Housing for a toy's motor and gear train. Datum: box middle at table height, x forward, y away, z up.

Axes (x, z), along y: 130 motor (-59.6, 16.5); 2 mm fixed axles (-49.3, 23.7) and (-51.5, 36); 2 mm turning shaft (-59, 46); 6.4 mm crank hub (-39, 46), its crank pin pushed by up to 100 N at y -0.3, its shaft's far end borne by the cover at y 26.7. Motor: 20.1 across, 15.1 over level flats, 6.15 boss, front at y 5.6, stopped from behind. Gears fill y 7.9 to 25.4; a flat cover closes at y 25.9.

Base, z 3.8: 2.5 mm pegs at (x, y) (-67.3, 8.4), (-41, 23.1); screws at (-64.5, 20.3), (-46, 11.2).

A rod's plate, y -4.8 to -2, slides 14.4 mm vertically; its 4 mm slot needs a guide at (-42, 31). A post's bracket screws on at (-21, 58), y 5.6, its foot at z 55.

Cells: x over -35 up to z 20, contacts to z 28 from x -30. Deck: z 64. Box's rear wall: x -72. Cranks sweep 6.5 mm round the turning shaft and 5.7 mm round the hub, y 1.3 to 5.3.

All axes run along y, so I make the case a deep tray that opens toward the cover. Nearly everything then draws one way, and only the sole with its screw holes needs a slide.

ABS serves as bearing material at these speeds. The end wall is 1.5 mm thick, and bosses lengthen it where shafts turn: about 5 mm of bore for the 2 mm shaft, and a 6.6 mm bore 3 mm long for the crank hub. The 100 N act 7.4 mm outside the middle of that bore, so it takes 100 x 27 / 19.6 = 138 N, or 7 MPa, which ABS bears. The fixed axles sit snugly at the foot of blind holes, 2.04 mm there and up to 2.15 mm at the mouth for draft; with seats in the cover for their other ends, this keeps the gears in mesh.

A collar 7 mm long holds the motor by its flats against turning. The sole's hollow fits over the base's pegs in two opposite corners, which locates the case before its screws go in.

Outside, a 3.8 mm boss guides the rod's slot, and a small ledge sets the post's height. Three screw bosses and three pegs take the cover.

The model, in CadQuery:

```python
"""Gear case."""

import math
import cadquery as cq

BASE_TOP = 3.8
PILOT = 1.6
BOSS_D = 4.4
PIN_RUN = 2.15
AXLE_SEAT = 2.04
GUIDE_D = 3.8
ROD_PLATE_Y = -2
POST_REAR = -34.5
POST_T = 2
LOWER_GUIDE = (-42, 31)
POST_SCREW = (-21, 58)
POST_LEDGE_Z = 55
FINE = 0.5
COARSE = 0.8
PINION_TEETH = 10
WHEEL_TEETH = 40
CYCLE_TEETH = 30
FINE_CENTRES, COARSE_CENTRES = FINE * (PINION_TEETH + WHEEL_TEETH) / 2, COARSE * (PINION_TEETH + CYCLE_TEETH) / 2
CYCLE_AT, PECK_AT = (-39, 46), (-59, 46)
CASE_Y, CASE_IN, COVER_Y, COVER_OUT, SOLE_TOP = 5.6, 7.1, 25.9, 27.4, 7.8
CASE_OUTLINE = [(-71.8, 6.5), (-36.5, 6.5), (-36.5, 26), (-23.8, 35), (-23.8, 49), (-17.8, 54), (-17.8, 61.2), (-71.8, 61.2)]
CASE_ROOM = [(-70.5, 7.8), (-37.8, 7.8), (-37.8, 26.7), (-25.1, 35.7), (-25.1, 49.6), (-19.1, 54.6), (-19.1, 59.9), (-70.5, 59.9)]
COVER_PEGS = [(-69.4, 58.8), (-26.5, 58.8), (-69.4, 9.2)]
CASE_SCREWS = [(-68.8, 30), (-49.3, 58.3), (-40, 10)]
SOLE_PLACES = [(-64.5, 20.3), (-46, 11.2)]
GEAR_YS = (8.2, 11.2, 14.2, 17.4)
CRANK_HUB_D = 6.4
MOTOR_D = 20.1
MOTOR_FLATS = 15.1
MOTOR_BOSS_D = 6.15


def toward(point, distance, degrees):
    return point[0] + distance * math.cos(math.radians(degrees)), point[1] + distance * math.sin(math.radians(degrees))


SHAFT_SPAN = math.dist(PECK_AT, CYCLE_AT)
IDLER_AT = toward(PECK_AT, FINE_CENTRES, -math.degrees(math.acos((FINE_CENTRES**2 + SHAFT_SPAN**2 - COARSE_CENTRES**2) / (2 * FINE_CENTRES * SHAFT_SPAN))))
FIRST_AT = toward(IDLER_AT, FINE_CENTRES, -80)
MOTOR_AT = toward(FIRST_AT, FINE_CENTRES, -145)


def polygon(points, r=0):
    sketch = cq.Sketch().polygon([*points, points[0]])
    return sketch.vertices().fillet(r) if r else sketch


def oblong(u0, u1, v0, v1, r=0):
    return polygon([(u0, v0), (u1, v0), (u1, v1), (u0, v1)], r)


def prism(outline, start, end, draft=0):
    """The outline, drawn in (x, z), extruded along y; it narrows toward the end by the draft."""
    return cq.Workplane("XZ", origin=(0, start, 0)).placeSketch(outline).extrude(start - end, taper=draft)


def boss(at, d, start, end, draft=0.7):
    """A round boss that is d across at its free end."""
    return cq.Workplane("XZ", origin=(0, end, 0)).moveTo(*at).circle(d / 2).extrude(end - start, taper=-draft)


def hole(at, d, start, end, draft=0):
    return cq.Workplane("XZ", origin=(0, start, 0)).moveTo(*at).circle(d / 2).extrude(start - end, taper=draft)


def pilot(at, start, end):
    """A cored hole for a 2 mm tapping screw, which enters at the start."""
    return hole(at, PILOT + 0.06, start, end, 0.55)


POST_FRONT = POST_REAR + POST_T


def motor_prism(grow, start, end, draft):
    r, h = MOTOR_D / 2 + grow, MOTOR_FLATS / 2 + grow
    x = math.sqrt(r**2 - h**2)
    return (
        cq.Workplane("XZ", origin=(MOTOR_AT[0], start, MOTOR_AT[1]))
        .moveTo(-x, -h)
        .lineTo(x, -h)
        .threePointArc((r, 0), (x, h))
        .lineTo(-x, h)
        .threePointArc((-r, 0), (-x, -h))
        .close()
        .extrude(start - end, taper=draft)
    )


AXLE_Y = CASE_Y - 0.3
SOLE_X0, SOLE_X1 = CASE_OUTLINE[0][0], CASE_OUTLINE[1][0]

sole_pocket = (
    cq.Workplane("XY", origin=(0, 0, BASE_TOP))
    .placeSketch(oblong(SOLE_X0 + 3.2, SOLE_X1 - 3.2, CASE_IN, COVER_Y - 1.5, 0.8))
    .extrude(SOLE_TOP - 1.3 - BASE_TOP, taper=1)
)
case_room = prism(polygon(CASE_ROOM, 1.7), COVER_Y, CASE_IN, 0.55)

collar_end = CASE_Y - 7
case = (
    prism(polygon(CASE_OUTLINE, 3), COVER_Y, CASE_Y, 0.55)
    .union(prism(oblong(SOLE_X0 + 1.5, SOLE_X1 - 1.5, BASE_TOP, SOLE_TOP), COVER_Y, CASE_Y, 0.55))
    .union(prism(oblong(SOLE_X0 + 1.8, SOLE_X1 - 1.8, BASE_TOP, BASE_TOP + 1), COVER_Y, CASE_Y))  # flat sole
    .cut(case_room)
    .cut(sole_pocket)
)
for at in CASE_SCREWS:
    case = (
        case.union(boss(at, 5, CASE_IN, COVER_Y))
        .cut(pilot(at, COVER_Y, COVER_Y - 6))
        .cut(hole(at, 3, CASE_Y, COVER_Y - 6, 0.7))
    )
for at in COVER_PEGS:
    case = case.union(boss(at, 3.6, CASE_IN, COVER_Y, 0.55))
    case = case.union(hole(at, 1.9, COVER_Y, COVER_OUT, 2))
sole = cq.Workplane("XY", origin=(0, 0, BASE_TOP))
for place in SOLE_PLACES:
    case = case.union(sole.moveTo(*place).circle(BOSS_D / 2).extrude(SOLE_TOP - 1 - BASE_TOP, taper=-0.7))
    case = case.cut(sole.moveTo(*place).circle(PILOT / 2).extrude(SOLE_TOP + 0.6 - BASE_TOP))

# Bearings
for at, top in ((FIRST_AT, GEAR_YS[0] - 0.3), (IDLER_AT, GEAR_YS[1] - 0.15)):
    seat_d = AXLE_SEAT + 2 * (top - AXLE_Y) * math.tan(math.radians(0.55))
    case = (
        case.union(boss(at, 3.7, CASE_IN, top))
        .union(boss(at, 4.2, CASE_Y, CASE_Y - 1.5))
        .cut(hole(at, seat_d, top, AXLE_Y - 0.15, 0.55))
    )
case = (
    case.union(boss(PECK_AT, 4.2, CASE_IN, GEAR_YS[1] - 0.6))
    .cut(hole(PECK_AT, PIN_RUN + 0.06, GEAR_YS[1], CASE_Y, 0.55))
    .union(boss(CYCLE_AT, CRANK_HUB_D + 2.6, CASE_IN, CASE_IN + 1.5))
    .cut(hole(CYCLE_AT, CRANK_HUB_D + 0.2, CASE_Y, CASE_IN + 1.5))
)

# Collar that holds the motor by its flats
collar = motor_prism(1.5, CASE_Y, collar_end, 0.6).cut(motor_prism(0.16, collar_end, CASE_Y, 0.6))
case = case.union(collar).cut(hole(MOTOR_AT, MOTOR_BOSS_D + 0.1, CASE_Y, CASE_IN))

# Lower guide of the rod
case = (
    case.union(boss(LOWER_GUIDE, 6, CASE_Y, ROD_PLATE_Y + 0.15))
    .union(boss(LOWER_GUIDE, GUIDE_D, ROD_PLATE_Y + 0.15, ROD_PLATE_Y - 3, 0.55))
    .cut(pilot(LOWER_GUIDE, ROD_PLATE_Y - 3, 1))
    .cut(hole(LOWER_GUIDE, 3.4, CASE_IN, 1, 0.7))
)

# Seat of the guide post
case = (
    case.union(boss(POST_SCREW, BOSS_D + 0.2, CASE_IN, CASE_Y + 4.5))
    .cut(hole(POST_SCREW, PILOT, CASE_Y, CASE_Y + 4.5))
    .union(prism(oblong(POST_FRONT, POST_SCREW[0] + 1.5, POST_LEDGE_Z - 1.2, POST_LEDGE_Z), CASE_Y, CASE_Y - 2))
)

result = case
```
